A small motor controller has to clip onto 35 mm top-hat rail, 7.5 mm high with 1 mm flanges. Design the foot between the two; a separate sliding latch does the locking.

x runs across the rail from its middle. z = 0 is 3 mm above the panel, so the rail's front face is at z = 4.5. The controller's flat base lies at z = 7.5 and is 150 × 30 mm at its lugs. It takes tapping screws of 2.9 mm: two from above at x = ±70.5, two from below at x = ±8. Locating holes of 2.7 mm are at x = ±8, y = -9.

The latch is 25.2 mm wide, slides 5 mm along x, and grips the flange at positive x with a nose 16 mm wide. Its spring, 5.4 mm in diameter, works between x = 36 and a fixed seat at x = 60 with about 12 N.

Users tilt the controller on by hand and may pull on a plug with 30 N. Indoor cabinet, 40 °C. 3,000 a year.

Hook, track, spring seat and pegs make a shape for moulding. PC-ABS V0 is tough and flame-retardant, as a cabinet asks.

One flange goes over a fixed hook, 16 mm wide and 1.6 mm deep. The gap above the hook narrows from 1.5 to 0.95 mm, so a 1 mm flange wedges tight. To hook on, the foot must tilt while the panel is only 3 mm below. Its tail therefore rises another 3 mm toward the end, which allows 6 / 57.3 = 0.105 rad, or 6 degrees.

On the other side, a track 25.8 mm wide with a 1.6 mm floor guides the latch. It contains the spring's seat and a 7 mm screw post.

A pull on a plug would bow a foot held only at its ends, 141 mm apart. Two more screws at x = ±8 take the pull into the web over the rail, close to the hooks. Floors meet walls with a 0.8 mm radius. Two 2.4 mm pegs locate the controller.

CAD program (CadQuery, mm):

```python
"""Rail adapter."""

import math

import cadquery as cq

DRAFT, SHUT_OFF = 1, 3  # moulded faces lean by the first, and by the second where the mould's halves shut on each other beside them
ADAPTER_H = 7.5
LUGS, LUG_HOLE, LUG_X = (150, 30), 3.4, 70.5
PEGS, PEG_D = [(-8, -9), (8, -9)], 2.4  # they locate the base on the adapter
WEB_SCREW_X = (-8, 8)
RAIL_W, RAIL_Z, RAIL_HOOK_W, RAIL_GRIP = 35.4, 4.5, 16, 1.6  # top-hat rail TH 35-7.5 to EN 60715, with flanges 1 thick
RAIL_HOOK_Z, RAIL_STOP, TAIL_RISE = (3, 3.55), 1.3, 3  # the fixed hook's wedge, the low wall opposite, and the tail's relief for tilting it on by 6 degrees
FLOOR_T = 1.6
LATCH_W = 25.2
LATCH_TRAVEL = 5
TRACK_X = 20.5
BOSS_D = 7
ROOT_FILLET, TRACK_R = FLOOR_T / 2, 1  # the inside corners of the adapter's pockets, and the two upright ones of its track
NOSE_X = (15.6, 19.6)
SPRING_X = 36
SPRING_L = 24
SPRING_D = 5.4


def across(points, reach):
    """A bar through (x, z) corners that reaches so far to either side."""
    return cq.Workplane("XZ").polyline(points).close().extrude(reach, both=True)


def turned(profile):
    """A solid of revolution from (radius, z) corners."""
    return cq.Workplane("XZ").polyline(profile).close().revolve(360, (0, 0, 0), (0, 1, 0))


def widening(length, width, lean, radius=0):
    """A room as high as the adapter, whose walls lean outwards from its floor."""
    spread = ADAPTER_H * math.tan(math.radians(lean))
    floor = cq.Sketch().rect(length, width)
    top = cq.Sketch().rect(length + 2 * spread, width + 2 * spread)
    if radius:
        floor = floor.vertices().fillet(radius)
        top = top.vertices().fillet(radius + spread)
    return cq.Workplane().placeSketch(floor, top.moved(cq.Location((0, 0, ADAPTER_H)))).loft()


def tail(lift):
    """What lies under the adapter's rising tail, or under a face so much higher."""
    start, end = -RAIL_W / 2 - 4, -LUGS[0] / 2
    return across([(start, -1), (start, lift), (end, TAIL_RISE + lift), (end - 1, TAIL_RISE + lift), (end - 1, -1)], LUGS[1])


def adapter_pockets():
    """A pocket at one end, the latch's track at the other, and the window over the fixed hook."""
    rail = RAIL_W / 2
    bend = -rail - 4  # where the pocket's floor starts to rise
    pocket = (
        widening(LUGS[0] / 2 - rail - 4, LATCH_W + 0.6, DRAFT, 1.5)
        .translate((-(LUGS[0] / 2 + rail) / 2, 0, FLOOR_T))
        .cut(tail(FLOOR_T))
        .edges()
        .filter(lambda e: e.BoundingBox().zmax < ADAPTER_H - 1 and abs(e.Center().x - bend) > 0.01)
        .fillet(ROOT_FILLET)
    )
    track = (
        widening(LUGS[0] / 2, LATCH_W + 0.6, SHUT_OFF, TRACK_R)
        .translate((TRACK_X + LUGS[0] / 4, 0, FLOOR_T))
        .faces("<Z")
        .edges()
        .fillet(ROOT_FILLET)
    )
    window = widening(RAIL_GRIP + 0.5, RAIL_HOOK_W, SHUT_OFF).translate((-rail + (RAIL_GRIP + 0.5) / 2, 0, RAIL_HOOK_Z[0]))
    return pocket.union(track).union(window)


def adapter_screw_holes():
    holes = (
        cq.Workplane(origin=(0, 0, RAIL_Z))
        .pushPoints([(x, 0) for x in WEB_SCREW_X])
        .circle(LUG_HOLE / 2)
        .extrude(ADAPTER_H - RAIL_Z)
    )
    lug_hole = turned([(0, 0), (1.1, 0), (1.2, ADAPTER_H), (0, ADAPTER_H)])
    for x in (-LUG_X, LUG_X):
        holes = holes.union(lug_hole.translate((x, 0, 0)))
    return holes


rail, (tip, root) = RAIL_W / 2, RAIL_HOOK_Z
adapter = (
    cq.Workplane(origin=(0, 0, ADAPTER_H))
    .placeSketch(cq.Sketch().rect(*LUGS).vertices().fillet(3))
    .extrude(-ADAPTER_H, taper=DRAFT)
)
adapter = adapter.cut(
    across([(-rail - 0.1, 0), (-rail, RAIL_Z), (rail + 0.4, RAIL_Z), (rail + 0.5, RAIL_Z - RAIL_STOP), (TRACK_X - 0.5, 0)], LUGS[1])
)

# the slot for the latch's nose
slot_l = NOSE_X[1] + LATCH_TRAVEL + 1.5 - rail
adapter = adapter.cut(
    cq.Workplane().center(rail - 1 + slot_l / 2, 0).rect(slot_l, RAIL_HOOK_W + 0.8).extrude(RAIL_Z, taper=DRAFT)
)
adapter = adapter.cut(adapter_pockets())
adapter = adapter.union(
    across(
        [(-rail - 0.2, 0.5), (-rail + RAIL_GRIP, tip - 0.8), (-rail + RAIL_GRIP, tip), (-rail, root), (-rail - 0.2, root)],
        RAIL_HOOK_W / 2,
    )
)

# the spring's seat
seat = (
    cq.Sketch()
    .push([(SPRING_X + SPRING_L + 0.8, 0)])
    .rect(1.6, SPRING_D - 0.2)
    .reset()
    .push([(SPRING_X + SPRING_L + 5, 0)])
    .rect(8, 1.4)
    .reset()
    .clean()
)
adapter = adapter.union(
    cq.Workplane(origin=(0, 0, FLOOR_T)).placeSketch(seat).extrude(ADAPTER_H - FLOOR_T - 0.3, taper=0.6)
)

boss = turned([(0, FLOOR_T), (BOSS_D / 2, FLOOR_T), (BOSS_D / 2 - 0.1, ADAPTER_H), (0, ADAPTER_H)])
for x in (-LUG_X, LUG_X):
    adapter = adapter.union(boss.translate((x, 0, 0)))

peg = turned([(0, 0), (PEG_D / 2, 0), (PEG_D / 2, 1.6), (PEG_D / 2 - 0.4, 2), (0, 2)])
for x, y in PEGS:
    adapter = adapter.union(peg.translate((x, y, ADAPTER_H)))

adapter = adapter.cut(tail(0)).cut(adapter_screw_holes())

result = adapter
```
